Pump tubes of silicone, 1.3 mm bore and 2.3 mm outside, are stretched between two grips, and this part is the grip. There are two on each tube, 85 mm apart when slack, and 16,000 a year. The pull stays at up to 2.7 N for weeks and peaks at 3.3 N.

At one end the grip rests behind a wall with a 2.7 mm notch for the tube, in a space 4.6 mm long; neighbouring tubes lie 8 mm away. At the other it is pressed into a socket 4 mm high, 5.4 mm wide and 4 mm deep, with a 2.5 mm hole in its floor. A slit along one side of socket and hole, 1.4 mm wide at the floor and 1.9 mm at the mouth, lets the tube in, pinched flat, with both grips already on it. The grip must stay in that socket by itself, must not close the bore, and goes through the autoclave at 121 °C with the tube.

A clamp tight enough to hold 3.3 N on so soft a tube would narrow its bore. I therefore mould a silicone block straight onto the tube. The bond covers π x 2.3 x 4 = 29 mm², so it carries only 0.11 MPa, and the same rubber ages alike in the autoclave.

The block is 4 mm long, 6 mm wide and 3.8 mm high. Behind the 2.7 mm notch it bears on 1.65 mm at each side. In the socket its width is squeezed by 0.6 mm, which holds it, while its height has 0.2 mm of play before the squeeze. Rubber keeps its volume: a tenth off the width adds about a twentieth, 0.19 mm, to the height, which just fills that play, and the rest swells out of the socket's mouth. The squeeze acts one way only, so the bore stays open.

The mould parts along the tube's middle, and the block tapers 1° from there to both faces. A tool that takes the tube with both blocks sets the 85 mm.

The part in FreeCAD (millimetres):

```python
"""Tube anchor. A silicone block, vulcanised onto its tube, which lies along x."""

import math

import FreeCAD as App
import Part
from FreeCAD import Vector

X = Vector(1, 0, 0)
Z = Vector(0, 0, 1)
DRAFT = 1
TUBE_D = 2.3
ANCHOR_L = 4


def rect(x0, x1, y0, y1, r, z):
    """A wire around a rectangle with rounded corners, at height z."""
    corners = [
        Part.makeCircle(r, Vector(x1 - r, y0 + r, z), Z, 270, 360),
        Part.makeCircle(r, Vector(x1 - r, y1 - r, z), Z, 0, 90),
        Part.makeCircle(r, Vector(x0 + r, y1 - r, z), Z, 90, 180),
        Part.makeCircle(r, Vector(x0 + r, y0 + r, z), Z, 180, 270),
    ]
    sides = [
        Part.makeLine(Vector(x0 + r, y0, z), Vector(x1 - r, y0, z)),
        Part.makeLine(Vector(x1, y0 + r, z), Vector(x1, y1 - r, z)),
        Part.makeLine(Vector(x1 - r, y1, z), Vector(x0 + r, y1, z)),
        Part.makeLine(Vector(x0, y1 - r, z), Vector(x0, y0 + r, z)),
    ]
    return Part.Wire([edge for pair in zip(sides, corners) for edge in pair])


# The block narrows from its middle plane to the top and to the bottom
height = 1.9
inset = height * math.tan(math.radians(DRAFT))
upper = Part.makeLoft([
    rect(0, ANCHOR_L, -3, 3, 0.4, 0),
    rect(inset, ANCHOR_L - inset, -3 + inset, 3 - inset, 0.4 - inset, height),
], True, True)
lower = upper.mirror(Vector(0, 0, 0), Z)
anchor = upper.fuse(lower).removeSplitter()

# The tube's hole, with the cutter 1 mm beyond each end
anchor = anchor.cut(Part.makeCylinder(TUBE_D / 2, ANCHOR_L + 2, Vector(-1, 0, 0), X))

result = anchor
Part.show(result)
```
